This stator core carries the field of a two-pole, three-phase motor, 380 V at 300 Hz, inside a router spindle. It sits in a water-cooled stainless 304 jacket, bored 80.00 mm for 100 mm behind a locating step. The losses leave through that bore, and the fit must still hold when both have warmed by 40 K.

Inside it turns a 49.3 mm rotor, whose iron is also 100 mm long and starts level with the step. The radial air gap is 0.35 mm. The flux is 2.4 mWb a pole, with a peak of 0.48 T in the gap.

Each phase has 72 turns of two 0.71 mm enamelled wires, inserted from the bore and insulated with 0.2 mm folded paper. The core takes 2.1 N m of reaction torque. We build 2,000 motors a year, with one core in each.

At 300 Hz, eddy currents would overheat solid iron, so the core is a stack of 0.35 mm M270-35A sheets. That is 100 / 0.35 = 286 sheets a core and over half a million a year, which repays a stamping tool. The sheets interlock, and the outside is ground after stacking.

24 slots give four per pole and phase. Each holds 36 wires, 14 mm² of copper in about 35 mm², which leaves room for paper and insertion. The 2 mm mouths let the wires in, and 1 mm radii at the slot floor suit folded paper.

The teeth are parallel and 2 mm wide at a 6.5 mm pitch, so they see 0.48 x 6.5 / 2 = 1.6 T, near the sheet's useful limit. The 7.8 mm behind the slots carries half the flux: 1.2 mWb / (7.8 x 100 mm²) = 1.5 T.

The outside is 80.05 mm, for a shrink fit. Warming by 40 K costs 80 x 40 x 5e-6 = 0.016 mm of the 0.05 mm, so it stays tight.

The part in build123d (millimetres):

```python
"""Stator core."""

from math import cos, radians, tan
from build123d import *

STATOR_SHRINK = 0.05
STATOR_D = 80
STATOR_BORE = 50
STACK_L = 100
SLOTS, SLOT_MOUTH, SLOT_TOP, SLOT_FLOOR, SLOT_R, TOOTH = 24, 2, 25.8, 32.2, 1, 2


def slot_side(top, floor, inset):
    """The flank of a parallel-sided stator tooth."""
    half = radians(180 / SLOTS)
    return [(x, x * tan(half) - (TOOTH / 2 + inset) / cos(half)) for x in (top, floor)]


def slot_section(top, inset=0):
    side = slot_side(top, SLOT_FLOOR - inset, inset)
    with BuildSketch(mode=Mode.PRIVATE) as slot:
        Polygon(*[(x, -y) for x, y in side], *side[::-1], align=None)
        fillet(slot.vertices().group_by(Axis.X)[-1], SLOT_R - inset)
    return slot.sketch


stock = 0

slot = slot_section(SLOT_TOP)
with BuildPart() as core:
    with BuildSketch():
        Circle((STATOR_D + STATOR_SHRINK + stock) / 2)
        Circle(STATOR_BORE / 2, mode=Mode.SUBTRACT)
        with PolarLocations(0, SLOTS):
            add(slot, mode=Mode.SUBTRACT)
        with PolarLocations(SLOT_TOP, SLOTS):
            Rectangle(2 * SLOT_MOUTH, SLOT_MOUTH, mode=Mode.SUBTRACT)
    extrude(amount=STACK_L)

result = core.part
```
